Three 3.5-inch drives have to hang over the motherboard of a server case from one removable bar. Someone will push on them while plugging cables, so allow 100 N at mid-span.

Datum: the bar's centre, z 0 at its seats, y forward, mm. The seats carry M3 threads at x ±203.5, y ±33. The walls are at x ±217, but their top flanges reach in to x ±209.5, and the bar has to lift out between them. The lid's underside is at z 15.5, and a radiator starts at y 73.

Drive bottom holes are 95.25 mm across and either 44.45 or 76.2 mm along, for 6-32 screws. It should also accept 2.5-inch drives, 61.72 x 76.6 mm, in place of some of the larger ones. We need 3,000 a year.

Drives bolt flat against the underside, so the stiffening has to go upward, into the 15.5 mm below the lid. I fold a tray: 94 mm wide, edges raised to 10 mm, each ending in a lip turned 5 mm inward. The screw heads sit inside it.

For 100 N at mid-span, M = 100 × 407 / 4 = 10,200 N mm. With I about 920 mm⁴, the bends' radii counted, and 8.2 mm to the lips, the stress is 91 MPa. For 1.0 mm galvanised DX51D only the tensile strength is guaranteed, at 270 MPa, and no yield point. Against 140, the least yield of the softer DX52D, the bar still holds 1.5 times the load. The lips supply more than half of that I.

It is turret-punched and then bent, lips before sides. Four screws hold it to the seats.

Three rows of 3.8 mm holes cover both 3.5-inch hole spacings at three positions. The outer two rows are 76.2 mm apart, near enough for 2.5-inch drives in clearance holes, and two of those can replace the right-hand large drive. Four 6 mm holes sit near the corners.

The part in CadQuery (millimetres):

```python
"""Drive bar."""

import cadquery as cq

T = 1.0                     # sheet; every bend has an inside radius of one thickness
M3_CLEAR = 3.4
SEAT_HOLE_X, SEAT_HOLE_Y = 203.5, 33
BAR_HALF = 207.5
SMALL_DRIVE = (61.72, 76.6)                     # bottom holes of a 2.5-inch drive
LARGE_DRIVE = (95.25, 44.45, 76.2)              # bottom holes of a 3.5-inch drive
DRIVE_HOLE = 3.8
DRIVE_BAR_W, DRIVE_BAR_H, DRIVE_LIP = 94, 10, 5
CORNER_HOLE, CORNER_PITCH = 6, (386, 62)
DRIVE_ROWS = [SMALL_DRIVE[1] / 2 - y for y in (0, LARGE_DRIVE[2] - LARGE_DRIVE[1], LARGE_DRIVE[2])]
DRIVE_HOLES = [(x + dx, y) for x in (-179, -73.5, 63) for dx in (0, LARGE_DRIVE[0]) for y in DRIVE_ROWS]
DRIVE_HOLES += [(x + dx, y) for x in (43, 117) for dx in (0, SMALL_DRIVE[0]) for y in DRIVE_ROWS[::2]]


lip = DRIVE_BAR_W / 2 - DRIVE_LIP
cavity = (
    cq.Workplane("XY", origin=(0, 0, T))
    .box(2 * BAR_HALF, DRIVE_BAR_W - 2 * T, DRIVE_BAR_H - 2 * T, centered=(True, True, False))
    .edges("|X").fillet(T)
)
opening = (
    cq.Workplane("XY", origin=(0, 0, DRIVE_BAR_H / 2))
    .box(2 * BAR_HALF, 2 * lip, DRIVE_BAR_H, centered=(True, True, False))
)
bar = (
    cq.Workplane("XY")
    .box(2 * BAR_HALF, DRIVE_BAR_W, DRIVE_BAR_H, centered=(True, True, False))
    .edges("|X").fillet(2 * T)
    .cut(cavity)
    .cut(opening)
)
bar = (
    bar.copyWorkplane(cq.Workplane("XY"))
    .pushPoints(DRIVE_HOLES).circle(DRIVE_HOLE / 2).cutBlind(T)
    .rarray(2 * SEAT_HOLE_X, 2 * SEAT_HOLE_Y, 2, 2).circle(M3_CLEAR / 2).cutBlind(T)
    .rarray(*CORNER_PITCH, 2, 2).circle(CORNER_HOLE / 2).cutBlind(T)
)

result = bar
```
